- Hangs under a robot's deck; seats one bumper spring and holds the optical switch that senses the bumper.
- Datum: deck's underside, the spring's seat plane and the spring's axis. Forward is toward the bumper.
- Deck: M4 threads 13 mm behind the seat, 7 mm to each side.
- Spring: 10 mm outside, 49 mm below the deck, held on a clinched standoff for a 4.2 mm hole. It pushes back with up to 8.3 N.
- Switch: base 25 × 7 mm, 70 mm below the deck, 11 mm ahead; two M3 screws 19 mm apart.
- The bumper's flag, 1.8 × 5 mm, moves 61.5 mm below the deck, to 5.5 mm behind the seat. The switch trips after 1.5 mm.
- A steel bridge stands 18 mm inboard, and 8 to 22 mm behind the seat, 47 to 67 mm below the deck.
- Left and right: 2,000 a year.

Foot, spring seat and switch shelf lie in three planes, so one strip with two bends joins them. It is 2 mm steel, laser-cut, folded and zinc plated.

Stiffness matters more than strength, because the switch must not move with the spring. At 8.3 N, 49 mm below the deck, web and foot together give about 0.16 mm at the spring and 0.24 mm at the shelf, small against the 1.5 mm trip. The stress at the upper bend is 8.3 × 49 / 18 = 23 MPa.

The strip is 27 mm wide: enough for the 25 mm switch, with 4.5 mm left to the bridge.

The flag travels past the seat plane, so the web has a window, 6 × 8 mm, which clears it on all sides. The shelf points forward under the beam, and the foot backward, where its two screws are reached from below while the deck is off the robot. The bracket must go on then, because afterwards the bridge lies right under the screws, 45 mm below the foot. The bracket is symmetrical, so left and right are the same part.

The model, in CadQuery:

```python
"""Bumper bracket. Hangs under the deck, centred on x = 0: the seat of a bumper spring, a window for the flag and a shelf for the switch.
The deck's underside is z = 121 and the spring's seat y = 121; forward is +y."""

import cadquery as cq
from cadquery.selectors import NearestToPointSelector

BUMPER_SEAT_Y, BUMPER_SPRING_Z, BUMPER_SHELF_Z, BEAM_Y, BEAM_H = 121, 72, 51, 132, 8.5
DECK_Z = 121
BRACKET_T = 2
SIDES = (-1, 1)
BUMPER_FEET = [(side * 7, BUMPER_SEAT_Y - 13) for side in SIDES]
CLEAR = {3: 3.4, 4: 4.5, 5: 5.5}  # ISO 273 clearance holes


def both(x, y):
    return [(side * x, y) for side in SIDES]


STANDOFF_D = 4.2
FLAG_SCREW = 9.5

t = BRACKET_T
web_y, foot_z, shelf_z = BUMPER_SEAT_Y - t / 2, DECK_Z - t / 2, BUMPER_SHELF_Z - t / 2

# Sheet of thickness t, bent with an inside radius of t
bracket = (
    cq.Workplane("YZ", origin=(-13.5, 0, 0))
    .polyline([
        (BUMPER_SEAT_Y - 20, DECK_Z),
        (BUMPER_SEAT_Y, DECK_Z),
        (BUMPER_SEAT_Y, BUMPER_SHELF_Z),
        (BEAM_Y + 6, BUMPER_SHELF_Z),
        (BEAM_Y + 6, BUMPER_SHELF_Z - t),
        (BUMPER_SEAT_Y - t, BUMPER_SHELF_Z - t),
        (BUMPER_SEAT_Y - t, DECK_Z - t),
        (BUMPER_SEAT_Y - 20, DECK_Z - t),
    ])
    .close()
    .extrude(27)
    .edges(
        NearestToPointSelector((0, BUMPER_SEAT_Y, DECK_Z))
        + NearestToPointSelector((0, BUMPER_SEAT_Y - t, BUMPER_SHELF_Z - t))
    )
    .fillet(2 * t)
    .edges(
        NearestToPointSelector((0, BUMPER_SEAT_Y - t, DECK_Z - t))
        + NearestToPointSelector((0, BUMPER_SEAT_Y, BUMPER_SHELF_Z))
    )
    .fillet(t)
)

foot_holes = (
    cq.Workplane("XY", origin=(0, 0, foot_z))
    .pushPoints(BUMPER_FEET)
    .circle(CLEAR[4] / 2)
    .extrude(3, both=True)
)
spring_hole = (
    cq.Workplane("XZ", origin=(0, web_y, BUMPER_SPRING_Z))
    .circle(STANDOFF_D / 2)
    .extrude(3, both=True)
)
shelf_holes = (
    cq.Workplane("XY", origin=(0, 0, shelf_z))
    .pushPoints(both(FLAG_SCREW, BEAM_Y))
    .circle(CLEAR[3] / 2)
    .extrude(3, both=True)
)
window = (
    cq.Workplane("XZ", origin=(0, BUMPER_SEAT_Y, BUMPER_SHELF_Z + BEAM_H))
    .rect(6, 8)
    .extrude(t)
    .edges("|Y")
    .fillet(1)
)

result = bracket.cut(foot_holes).cut(spring_hole).cut(shelf_holes).cut(window)
```
